Directly after the motor of a micro servo, this gear wheel takes the first reduction, 15:7, from a pinion of 7 teeth, module 0.3, 20°, shift +0.55, at centres of 3.34 mm that may be 0.02 mm off. It turns at up to 13,000 rpm in PTFE grease, carries 8 mN m at stall, and drives an eight-tooth pinion of 3.25 mm tip and 1.98 mm root diameter that shares its axis and fits into it with an end whose teeth are turned down to 2.6 mm. Taking the top of the boss below as zero, the next gear's wheel passes overhead at 1.15 mm, and a case wall stands 2.58 mm from the axis; 20,000 wheels are needed a year.

The load is small: 8 mN m at the tip radius of 2.44 mm is 3.3 N. But the negative shift leaves a tooth 0.72 mm high only 0.32 mm thick at its root. Over a 0.7 mm face, one tooth loaded at its tip bends at 6 x 3.3 x 0.72 / (0.7 x 0.32²) = about 200 MPa. Half-hard brass C360 yields at about 310 MPa, so it takes that; it also cuts cleanly and runs well in grease. The wheel is turned from bar, broached and hobbed.

Fifteen teeth with a shift of -0.5 give a tip diameter of 4.88 mm, which clears the wall by 0.14 mm. The two shifts add up to slightly less than the centres allow. The extra backlash keeps this fast mesh free when the centres are 0.02 mm close.

The hole is broached to the pinion's own tooth form, cut off at 2.59 mm, so teeth and not friction carry the torque. That leaves a 0.43 mm rim under the wheel's teeth. The hole's inner circle is 2.1 mm, clear of the pinion's root.

The model, in FreeCAD:

```python
"""First wheel. z = 0 is its lower face, which stands 0.1 mm above the top of the boss."""

import FreeCAD as App
import Part
from FreeCAD import Vector
from math import acos, cos, pi, radians, sin, tan

MODULE = 0.3
PRESSURE_ANGLE, BACKLASH = 20, 0.01  # off each gear; the shifts give the two fast meshes as much again
# Gears: teeth, shift, tip_d
PINIONS = [(7, 0.55, 2.93), (8, 0.55, 3.25), (10, 0.6, 3.9), (11, 0.75, 4.26), (10, 0.6, 3.9)]
WHEELS = [(15, -0.5, 4.88), (30, -0.64, 9.3), (31, -0.43, 9.64), (30, -0.58, 9.25), (31, -0.43, 9.64)]
FACES = [0.7, 0.9, 1.2, 1.6, 3]
STUB_D = {1: 2.6, 2: 3.3, 3: 3.7, 4: 3.3}  # a pinion's teeth, turned down, key it into its wheel
WHEEL_BORE_D = {1: 2.1, 2: 2.7, 3: 3.1, 4: 2.7}
LIGHT_PRESS = 0.01


def polar(radius, angle):
    return Vector(radius * cos(angle), radius * sin(angle), 0)


def toothed(gear, outside_d=None):
    """The outline of an involute gear, with a tooth on +X."""
    teeth, shift, tip_d = gear
    alpha, step = radians(PRESSURE_ANGLE), 2 * pi / teeth
    pitch_r, tip = MODULE * teeth / 2, (outside_d or tip_d) / 2
    base, root = pitch_r * cos(alpha), pitch_r + MODULE * (shift - 1.25)
    foot, thick = max(root, base), MODULE * (pi / 2 + 2 * shift * tan(alpha)) - BACKLASH

    def flank(side, radius, middle):
        roll = acos(min(1, base / radius))
        return polar(radius, middle + side * (thick / (2 * pitch_r) + tan(alpha) - alpha - tan(roll) + roll))

    curves = []
    for tooth in range(teeth):
        middle = tooth * step
        for side in (-1, 1):
            points = [flank(side, foot + (tip - foot) * (k / 4) ** 2, middle) for k in range(5)]
            curves.append(Part.Arc(*points[:3]))
            curves.append(Part.Arc(*points[2:]))
            if foot > root:
                curves.append(Part.LineSegment(flank(side, root, middle), flank(side, foot, middle)))
        curves.append(Part.Arc(flank(-1, tip, middle), polar(tip, middle), flank(1, tip, middle)))
        curves.append(Part.Arc(flank(1, root, middle), polar(root, middle + step / 2), flank(-1, root, middle + step)))
    edges = Part.sortEdges([curve.toShape() for curve in curves])[0]
    return Part.Face(Part.Wire(edges))


stage = 1

height = FACES[stage - 1]
wheel = toothed(WHEELS[stage - 1]).extrude(Vector(0, 0, height))
stub = toothed(PINIONS[stage], STUB_D[stage] - LIGHT_PRESS).extrude(Vector(0, 0, height))
bore = Part.makeCylinder(WHEEL_BORE_D[stage] / 2, height)

result = wheel.cut(stub).cut(bore)
Part.show(result)
```
